A toy quadcopter holds its height by a pressure sensor, which needs a cover that lets slow changes of pressure through but calms the gusts from four rotors and keeps out light. The sensor is 2 x 2.5 mm and 0.95 mm high, has its port on top, and sits on a flat circuit board; the lid above leaves at least 5 mm over the board, and 200,000 covers a year are to be stuck on by hand.

Air has to seep through while gusts are damped, which open-cell foam does. The foam is black, to keep out light. As a flat piece it is cut from sheet with a steel-rule die.

It is 4.6 mm square, so at least 1 mm of rim stands on the board all round the sensor. Adhesive goes on that rim only and leaves the port open. The pad is 3 mm thick and has no recess, so the glued rim draws it down over the sensor: if its top stays flat, about 2 mm of foam remain there, squeezed by a third. Soft foam then lies only lightly on the port, and its open cells still pass air. Even if the top bulges by the sensor's full height, to 3.95 mm, it stays clear of the lid, which adds no pressure. The corners are rounded by 1 mm. Being square, it can go on any way round.

The part in CadQuery (millimetres):

```python
"""Barometer pad."""

import cadquery as cq

WALL = 1
BARO_PAD_W = 4.6
BARO_PAD_T = 3
width = BARO_PAD_W
length = BARO_PAD_W
thickness = BARO_PAD_T

result = (
    cq.Workplane("XY")
    .box(width, length, thickness, centered=(True, True, False))
    .edges("|Z")
    .fillet(WALL)
)
```
